One insulating shaft must open and close the three live contact arms of a 690 V, 400 A breaker together, next to the arcs, for 5,000 operations; 60,000 a year. From its axis: two 16.2 mm seats lie 23.25 mm either side of centre, in the walls between chambers 38.9 mm wide at 46.5 mm pitch; each 7.94 mm thick arm pivots on the axis and is pressed by two 7.8 mm springs, 8.2 mm either side of it and 13 mm toward the line end, pushing forward with 81 N each at 20 mm ahead; two links, 29.9 mm apart inside, drive it by 5 mm studs 23.1 mm toward that end and 12.8 mm ahead. Each arm's pivot plates measure 29.6 mm over their rivet heads, and its 24 mm wide braid arches up to 14.8 mm ahead, from 13.5 mm toward the load end. The mechanism's side plates have 9.5 mm wide feet 28.5 mm toward the line end, on bosses that reach 31.5 mm from centre; while the plates are fitted from the front, the feet pass as far out as 33.3 mm. The shaft turns 22°, lifts the arms after 2.5°, stops on a floor 17 mm behind and there presses a catch leaf, 13.5 mm behind, 2.2 mm back; a fault may throw any arm 27° with the shaft closed, which doubles its springs' force.

The shaft touches live arms and a steel mechanism at once, so it has to be an insulator, and one that does not melt beside an arc. I compression mould it in BMC.

Each pole gets a hood open to the rear. Its roof, 3 mm thick, carries a tapered peg for each spring, and a slot through hood and roof lets the arm fly open alone. A heel 6 mm ahead of the axis meets the arm's tail after 2.5° and lifts the arm by it. Feet beside the arm land on the floor, and two fingers press the catch leaf.

The springs' torque is 6 × 81 N × 13 mm = 6.3 N·m. The links act on a 25 mm lever, so they carry 250 N, or 125 N a stud. Over 5 × 5.9 mm of bore that is about 4 MPa on average. But the link pushes 3.9 mm outside the bore's middle, so the mouth sees 1 + 6 × 3.9 / 5.9 = 5 times as much, about 21 MPa, and two to three times that, 42 to 63 MPa, while a fault throws all three arms. BMC bears 100 MPa or more in compression, so the bore holds. The 5.1 mm stud bores run across the mould's opening direction, so they are drilled afterwards from each end, through the outer hoods. In the middle hood they open into the arm's slot, and leave only 4.8 mm between a stud's end and the live arm. So the shaft does not insulate the mechanism from the middle pole: it counts as live, and must stay covered. The 16 mm journals sit between the poles.

CAD program (build123d, mm):

```python
"""Crossbar."""

from math import atan2, cos, degrees, dist, radians, sin, tan
from build123d import *

def step(point, length, angle):
    """The point that lies so far away, at an angle."""
    return point[0] + length * cos(radians(angle)), point[1] + length * sin(radians(angle))


def bearing(start, end):
    return degrees(atan2(end[1] - start[1], end[0] - start[0]))


def turned(point, angle, about=(0, 0)):
    return step(about, dist(about, point), bearing(about, point) + angle)


def seen_from(origin, point):
    return point[0] - origin[0], point[1] - origin[1]


WIDTH = 140
PITCH = 46.5
HALF, SIDES, POLES = WIDTH / 2, (-1, 1), (-PITCH, 0, PITCH)
DRAFT = 0.6
SHUT_OFF = 3.5
PLAY = 0.2
FLOOR = 7
# SHAFT and KNEE are points in the breaker: up from its load end, then forward from its mounting face. FEET are two
# heights up from that end; FLOOR and LEAF_BED are depths from that face. The part itself, like SPRING_SEAT, is drawn
# about its axis: x across, y toward the line end, z forward.
SHAFT = (102, 24)  # the axis of crossbar and arms
BRAID_W = 24
OPENING = 22
DRUM_R, JOURNAL_R, SLOT_HALF, NOSE_HALF, NOSE_ROOF, NOSE_END, HEEL = 15, 8, 4.6, 14.5, 17, 30, 6
SPRING_SEAT = (13, -10)
SEAT_X = 8.2
CONTACT_SPRING = (1.4, 7.8, 30)  # wire, outside, length
LEAF_HALF = 9
LEAF_T = 0.46
LEAF_BED = 10
LEAF_PRESS = 2.2
EYE = 5.1
KNEE = (122, 54.5)
LOWER_LINK = 18
CRANK = step(KNEE, LOWER_LINK, -80)
LOWER_X = 14.95
FEET = (75.5, 130.5)
FOOT_HALF = 4.75
FOOT_END = 29.3
ADD, CUT, KEEP = Mode.ADD, Mode.SUBTRACT, Mode.INTERSECT


def outline(corners, holes=()):
    """A polygon, in which a third number rounds that corner, with holes (x, y, diameter)."""
    points = [c[:2] for c in corners]
    if sum(a[0] * b[1] - a[1] * b[0] for a, b in zip(points, points[1:] + points[:1])) < 0:
        points.reverse()
    with BuildSketch() as shape:
        Polygon(*points, align=None)
        for x, y, radius in (c for c in corners if len(c) == 3):
            fillet(shape.vertices().sort_by_distance((x, y, 0))[0], radius)
        for x, y, diameter in holes:
            with Locations((x, y)):
                Circle(diameter / 2, mode=CUT)
    return shape.sketch


def oblong(xs, ys, *radius):
    return [(xs[i], ys[j], *radius) for i, j in ((0, 0), (1, 0), (1, 1), (0, 1))]


def about(middle, half):
    return middle - half, middle + half


def drafted(shape, start, end, draft=DRAFT):
    """A sketch, extruded so that it narrows from one depth to the other."""
    with BuildPart() as piece:
        extrude(shape, abs(end - start), taper=draft)
    return Pos(Z=start) * (piece.part if end > start else piece.part.mirror(Plane.XY))


def block(xs, ys, start, end, mode=ADD, draft=DRAFT):
    add(drafted(outline(oblong(xs, ys)), start, end, draft), mode=mode)


def pegs(places, diameter, start, end, mode=ADD, draft=DRAFT):
    peg = drafted(disc((0, 0), diameter / 2), start, end, draft)
    with Locations(*places):
        add(peg, mode=mode)


def across(shape, xs, mode=ADD):
    """A side view, extruded from one x to the other."""
    extrude(Plane.YZ.offset(min(xs)) * shape, abs(xs[1] - xs[0]), mode=mode)


def disc(centre, radius):
    with BuildSketch() as shape:
        with Locations(centre):
            Circle(radius)
    return shape.sketch


LEAF_TOP, HOOD = LEAF_BED + LEAF_T - SHAFT[1], SPRING_SEAT[1] + CONTACT_SPRING[2]  # from the pivot


def hood_side():
    top = HOOD + 3
    return outline([(0, 0), step((0, 0), DRUM_R - 0.5, 110), (11, top, 4), (NOSE_END - top * tan(radians(SHUT_OFF)), top, 3),
                    (NOSE_END, 0)])


def arm_room():
    """The crossbar's hollow, in which an arm can fly fully open while the crossbar stands closed."""
    radius = CONTACT_SPRING[1] / 2 + 0.5
    back, ahead = about(SPRING_SEAT[0], radius)
    with BuildPart() as hollow:
        loft([Pos(Z=depth) * outline(oblong(about(0, SEAT_X + radius - draft), (back + draft, ahead + lean), 3))
              for depth, draft, lean in ((0, 0, 3.3), (HOOD, 0.22, 0))], ruled=True)  # for the springs
        with BuildPart():
            block(about(0, SLOT_HALF), (-DRUM_R, 2 * NOSE_END), 0, HOOD)
            across(outline([(-8, 0), (-8, HEEL), (13, HOOD), (NOSE_END, HOOD), (NOSE_END, 0)]), about(0, PITCH), KEEP)
        block((-15.6, 15.6), (-DRUM_R - 1, 6.3), 0, HEEL)  # for braid and pivot plates
        across(disc((0, 0), DRUM_R) + hood_side(), about(0, PITCH), KEEP)
        pegs([(s * SEAT_X, SPRING_SEAT[0]) for s in SIDES], 4.6, HOOD, HOOD - 4, CUT, 18)
    return hollow.part


def crossbar_moulding():
    """A hood over each arm: its nose presses the contact springs, and its heel lifts the arm by the tail."""
    top = HOOD + 3
    foot = [turned((x, FLOOR - SHAFT[1]), -OPENING) for x in (-13, -5)]  # meets the floor when open
    toe = [turned((x, LEAF_TOP - LEAF_PRESS + rise), -OPENING) for x, rise in ((-4.3, -0.2), (1, 2.4))]  # presses the arm catch
    with BuildPart() as drum:
        for way in SIDES:
            block((-19.2, 19.2), (-20, 20), 0, way * 20)
        across(disc((0, 0), DRUM_R) + outline([(0, 0), (foot[0][0] - 0.3, 0), *foot]), (-20, 20), KEEP)
        block((-16, 16), (-22, 22), -19, 0, CUT)  # clears the pivot plates and the arm
        block(about(0, BRAID_W / 2 + 1.5), (-22, -12), DRUM_R, HEEL, CUT)  # clears the braid
    with BuildPart() as fingers:
        for s in SIDES:
            block((s * (SLOT_HALF + 0.4), s * LEAF_HALF), (-DRUM_R, 0), HEEL, -20)
        across(outline([(toe[0][0] - 0.4, HEEL), (*toe[0], 0.8), (*toe[1], 1), (toe[1][0] + 0.4, HEEL)]), (-20, 20), KEEP)
    with BuildPart() as bar:
        for x in POLES:  # the middle nose is wider, for the crank studs
            half = NOSE_HALF if x else LOWER_X - PLAY
            with BuildPart():
                across(hood_side(), about(x, half))
                for s in SIDES:  # a tower over each spring
                    block((x + s * 2.5, x + s * 20), (6, SPRING_SEAT[0] + 1), 0, top)
                block(about(x, half), (-8, 2 * NOSE_END), 0, top, KEEP)
                block(about(x, SLOT_HALF), (NOSE_ROOF, 2 * NOSE_END), top, HOOD, CUT)
        with Locations(*[(x, 0) for x in POLES]):
            add(drum.part)
            add(arm_room(), mode=CUT)
            add(fingers.part)
        for s in SIDES:
            across(disc((0, 0), JOURNAL_R), about(s * PITCH / 2, 5))
            block(about(s * FOOT_END, 4.4), about(FEET[1] - SHAFT[0], FOOT_HALF + 0.4), top, 0, CUT)  # lets a side plate in
    return bar.part


with BuildPart() as bar:
    add(crossbar_moulding())
    across(disc(seen_from(SHAFT, CRANK), EYE / 2), about(0, HALF), CUT)  # the drill passes through the outer noses

result = bar.part
```
